- An idler that links two large gears of a solar toy's drive, which overlap and lie at different heights.
- Both gears have 46 teeth, module 0.4, 20 degrees, profile shift −0.3. Each lies 11.12 mm from the idler's axis, which is 0.08 mm short of standard.
- Measured from the lower thrust face, one gear fills 0.7 to 2.9 mm and the other 4.7 to 6.9 mm. The upper thrust face is at 7.6 mm.
- It turns on a fixed steel pin, 1.5 mm across.
- Speed up to 400 rpm. Tooth force 1.0 N at stall.
- No lubricant. A child may put it in either way up.
- 200,000 a year.

With 46 teeth on each side and a standard distance of 11.2 mm, the idler gets 11.2 x 2/0.4 − 46 = 10 teeth. So few teeth would be undercut, so I shift the profile by +0.3 to match the mates. Acetal runs dry on steel and on the ABS thrust faces.

One straight pinion, 7.2 mm long, reaches both gears and leaves 0.4 mm of end play. The bore is 1.65 mm, free on the pin, and leaves 0.75 mm of material under the tooth roots. The root stress is 1.0/(2.2 x 0.4 x 0.3) = 4 MPa.

Injection moulding leaves a gate stub of up to 0.5 mm, more than the end play, and both end faces must run clean. The gate therefore lies in a well, 0.5 mm deep and 1 mm wide, at the foot of one tooth. The pinion then works either way up.

CAD program (build123d, mm):

```python
"""Blue pinion. An idler, free on its pin; both its ends run on the thrust faces."""

import math
from build123d import *

DRAFT = 0.75  # degrees
PIN_PLAY = 0.15
LEAD_IN = 0.3
MODULE, PRESSURE_ANGLE, SHIFT = 0.4, 20, 0.3
WHEEL_BACKLASH, PINION_BACKLASH = 0.09, 0.03
ADDENDUM, DEDENDUM, ROOT_ROUND = 1, 1.35, 0.3  # in modules
PINION_TEETH = 10
SHAFT_D = 1.5
BLUE_L = 7.2
GATE_ROOM, GATE_WELL_W = 0.5, 1  # for the stub that a pin gate leaves on a gear


def beside(centre, distance, angle):
    return centre[0] + distance * math.cos(math.radians(angle)), centre[1] + distance * math.sin(math.radians(angle))


def spot(axis, u, v, at):
    return Vector({"x": (at, u, v), "y": (u, at, v), "z": (u, v, at)}[axis])


def rect(u0, u1, v0, v1, r=0):
    return [(u0, v0, r), (u1, v0, r), (u1, v1, r), (u0, v1, r)]


def section(axis, outline, at, inset=0):
    """The wire of an outline of (u, v) or (u, v, corner radius) across an axis, moved inward by inset."""
    points = [Vector(p[0], p[1]) for p in outline]
    hand = math.copysign(1, sum(a.cross(b).Z for a, b in zip(points, points[1:] + points[:1])))
    corners = []
    for k, point in enumerate(points):
        come, go = (point - points[k - 1]).normalized(), (points[(k + 1) % len(points)] - point).normalized()
        left, right = (Vector(-d.Y, d.X) * hand for d in (come, go))
        tip = point + (left + right) * (inset / (1 + left.dot(right)))
        if len(outline[k]) < 3 or not outline[k][2]:
            corners.append([tip])
            continue
        turn = math.atan2(come.cross(go).Z * hand, come.dot(go))
        r = max(outline[k][2] - math.copysign(1, turn) * inset, 0.2)
        run = r * math.tan(abs(turn) / 2)
        corners.append([tip - come * run, tip + (go - come).normalized() * (r / math.cos(turn / 2) - r), tip + go * run])
    corners = [[spot(axis, p.X, p.Y, at) for p in corner] for corner in corners]
    edges = []
    for corner, following in zip(corners, corners[1:] + corners[:1]):
        edges += [Edge.make_three_point_arc(*corner)] if len(corner) == 3 else []
        edges.append(Edge.make_line(corner[-1], following[0]))
    return Wire(edges)


def far_edges(solid, axis, end):
    return [e for e in solid.edges() if all(abs(tuple(e @ t)["xyz".index(axis)] - end) < 1e-4 for t in (0, 0.5, 1))]


def drafted(axis, outline, start, end, draft=DRAFT, inset=0, edge=0):
    """An outline extruded along an axis. It narrows by the draft toward its end, whose edge may be rounded."""
    taper = abs(end - start) * math.tan(math.radians(draft))
    solid = Solid.make_loft([section(axis, outline, start, inset), section(axis, outline, end, inset + taper)], ruled=True)
    return solid.fillet(edge, far_edges(solid, axis, end)) if edge > 0 else solid


def rod(axis, centre, d, start, end, draft=DRAFT, lead_in=0):
    """A round pin, boss or hole along an axis, which narrows toward its end."""
    plane, length = Plane(spot(axis, *centre, start), z_dir=spot(axis, 0, 0, end - start)), abs(end - start)
    solid = Solid.make_cone(d / 2, d / 2 - length * math.tan(math.radians(draft)), length, plane) if draft else Solid.make_cylinder(d / 2, length, plane)
    return solid.chamfer(lead_in, None, far_edges(solid, axis, end)) if lead_in else solid


def bore(axis, centre, d, start, end, lead_in=LEAD_IN, draft=0):
    """A plain seat for a pin or shaft, with a lead-in at its mouth."""
    return rod(axis, centre, d, start, end, draft).fuse(rod(axis, centre, d + 2 * lead_in, start, start + math.copysign(lead_in + 0.1, end - start), 45))


def cut(*tools):
    add(list(tools), mode=Mode.SUBTRACT)


def teeth_sketch(teeth, shift):
    """Involute teeth with round roots, the first along +x."""
    pitch, angle = MODULE * teeth / 2, math.radians(PRESSURE_ANGLE)
    base, tip, root = pitch * math.cos(angle), pitch + MODULE * (ADDENDUM + shift), pitch - MODULE * (DEDENDUM - shift)
    thickness = MODULE * (math.pi / 2 + 2 * shift * math.tan(angle)) - (WHEEL_BACKLASH if shift < 0 else PINION_BACKLASH)

    def flank(r, side, k):
        slope = math.acos(min(base / r, 1))
        half = thickness / 2 / pitch + math.tan(angle) - angle - math.tan(slope) + slope
        return Vector(*beside((0, 0), r, 360 * k / teeth + side * math.degrees(half)))

    foot = root + MODULE * ROOT_ROUND
    low, edges = max(base, foot), []
    for k in range(teeth):
        for side in (-1, 1):
            edges.append(Edge.make_three_point_arc(*(flank(r, side, k) for r in (low, (low + tip) / 2, tip))))
            edges += [Edge.make_line(flank(foot, side, k), flank(low, side, k))] if foot < base else []
        edges += [Edge.make_line(flank(tip, -1, k), flank(tip, 1, k)), Edge.make_three_point_arc(flank(foot, 1, k), beside((0, 0), root, 360 * (k + 0.5) / teeth), flank(foot, -1, k + 1))]
    return Face(Wire(edges))


def pinion(teeth, length, shaft_d):
    with BuildPart() as gear:
        extrude(teeth_sketch(teeth, SHIFT), length, dir=(0, 0, 1))
        cut(bore("z", (0, 0), shaft_d, 0, length))
    return gear.part


def gate_well():
    """Sinks the blue pinion's gate under its end face, at the foot of one tooth"""
    return drafted("z", rect(0, MODULE * PINION_TEETH, -GATE_WELL_W / 2, GATE_WELL_W / 2), BLUE_L, BLUE_L - GATE_ROOM, 3)


with BuildPart() as gear:
    add(pinion(PINION_TEETH, BLUE_L, SHAFT_D + PIN_PLAY))
    cut(gate_well())

result = gear.part
```
